- Housing for the swivel of a universal joint at the end of a platform leg.
- Datum: the crossing of the joint's axes; x runs along the swivel into the housing.
- Two tapered roller bearings 30 × 55 × 20: outer rings at x = 51–67 and 95–111 mm, wide faces toward each other.
- Shaft seal 50 × 58 × 4 in front, from x = 42.5 mm. The shaft ends at x = 123 mm, and an M60 × 1 cover, 8 mm deep, closes the back.
- Mounting face 46 mm below the axis: M8 threads at x = 56 and 108, y = ±44 mm; slip holes for 6 mm dowels at x = 82, y = ±44 mm.
- A fork swings closely past the front upper edge. The next housing's axis is 132 mm away.
- Peak load 28.8 kN at the crossing, square to the swivel; 6 kN in service.
- The bearings are greased in place. Dry indoor use.
- 240 a year.

The load hangs in front of the housing, so the bearings pry at it and their seats must line up. I mill the outside from a C45 block and bore both 55 mm seats in one chucking. A shoulder of 48 mm bore between them backs both outer rings, and each is pressed in from its own end. A casting would still need its foot and bores cut.

The body is 68 mm wide. Its flange is 108 mm wide and 12 mm thick, which leaves room beside the next housing. Tipping about the back edge, a 28.8 kN pull puts about 25 kN on each front screw, so these must be class 12.9.

The front upper edge has a 4 mm chamfer for the fork. An M6 hole on top, at x = 81 mm, feeds grease between the bearings. The finished block is blackened.

CAD program (build123d, mm):

```python
"""Joint block. Flat-backed housing of a swivel. A cup is pressed in from each end against the shoulder between them, where the grease comes in."""

from build123d import *

BLOCK_FRONT, BLOCK_BACK, BLOCK_W, BLOCK_TOP, BLOCK_BASE, BLOCK_BEVEL = 42, 124, 68, 35, 46, 10
FLANGE_W, FLANGE_T = 108, 12
BLOCK_NOSE = 4  # chamfer of the block's front edge, which the fork passes at full tilt
BLOCK_SCREWS = [(x, y) for x in (56, 108) for y in (-44, 44)]
BLOCK_DOWELS = [(82, -44), (82, 44)]
TAPER_D = 55
TAPER_W = 20
CUP_SHOULDER = 48
SEAL_D = 58
SEAL_W = 4
FRONT_TAPER_AT = 47
REAR_TAPER_AT = 95
END_COVER_THREAD = 60
END_COVER_SPIGOT = 8
RELIEF = 4
CLEAR = {4: 4.5, 5: 5.5, 6: 6.6, 8: 9, 10: 11}
DOWEL = 6
LEAD_IN = 0.5
NIPPLE = 6


def broken(corners):
    """The points of an outline; a third number chamfers that corner."""
    points = []
    for k, corner in enumerate(corners):
        here = Vector(corner[:2])
        if len(corner) == 2:
            points.append(corner)
            continue
        for other in (corners[k - 1], corners[(k + 1) % len(corners)]):
            cut = here + (Vector(other[:2]) - here).normalized() * corner[2]
            points.append((cut.X, cut.Y))
    return points


def half_section(corners):
    """A sketch in the XZ plane from (diameter, height) or (diameter, height, chamfer), to be revolved about Z."""
    with BuildSketch(Plane.XZ) as sketch:
        Polygon(*broken([(c[0] / 2, *c[1:]) for c in corners]), align=None)
    return sketch.sketch


def turned(corners):
    with BuildPart() as part:
        revolve(half_section(corners), Axis.Z)
    return part.part


BLOCK_OUTLINE = [(FLANGE_W / 2, -BLOCK_BASE), (FLANGE_W / 2, FLANGE_T - BLOCK_BASE), (BLOCK_W / 2, FLANGE_T - BLOCK_BASE), (BLOCK_W / 2, BLOCK_TOP, BLOCK_BEVEL)]
BLOCK_OUTLINE += [(-c[0], *c[1:]) for c in BLOCK_OUTLINE[::-1]]
REAR_TAPER_END = REAR_TAPER_AT + TAPER_W
SEAL_END, CUP_BORE = BLOCK_FRONT + LEAD_IN + SEAL_W, TAPER_D - 0.02  # N7
BLOCK_THREAD_END, BLOCK_NIPPLE_AT = BLOCK_BACK - END_COVER_SPIGOT, (FRONT_TAPER_AT + REAR_TAPER_END) / 2
BLOCK_BORES = [(END_COVER_THREAD, BLOCK_BACK), (END_COVER_THREAD, BLOCK_THREAD_END), (END_COVER_THREAD + 0.6, BLOCK_THREAD_END), (END_COVER_THREAD + 0.6, BLOCK_THREAD_END - RELIEF),
               (CUP_BORE, BLOCK_THREAD_END - RELIEF, LEAD_IN), (CUP_BORE, REAR_TAPER_AT), (CUP_SHOULDER, REAR_TAPER_AT), (CUP_SHOULDER, FRONT_TAPER_AT + TAPER_W),
               (CUP_BORE, FRONT_TAPER_AT + TAPER_W), (CUP_BORE, SEAL_END, LEAD_IN), (SEAL_D, SEAL_END), (SEAL_D, BLOCK_FRONT + LEAD_IN), (SEAL_D + 2 * LEAD_IN, BLOCK_FRONT)]

with BuildPart() as block:
    with BuildSketch(Plane.YZ.offset(BLOCK_FRONT)):
        Polygon(*broken(BLOCK_OUTLINE), align=None)
    extrude(amount=BLOCK_BACK - BLOCK_FRONT)
    split(bisect_by=Plane((BLOCK_FRONT + BLOCK_NOSE, 0, BLOCK_TOP), z_dir=(1, 0, -1)), keep=Keep.TOP)
    with Locations(Plane.YZ):
        add(turned([(0, BLOCK_BACK), *BLOCK_BORES, (0, BLOCK_FRONT)]), mode=Mode.SUBTRACT)
    with Locations((BLOCK_NIPPLE_AT, 0, BLOCK_TOP)):
        Hole(NIPPLE / 2, BLOCK_TOP)
    for holes, d in ((BLOCK_SCREWS, CLEAR[8]), (BLOCK_DOWELS, DOWEL)):
        with Locations(*holes):
            Hole(d / 2)

result = block.part
```
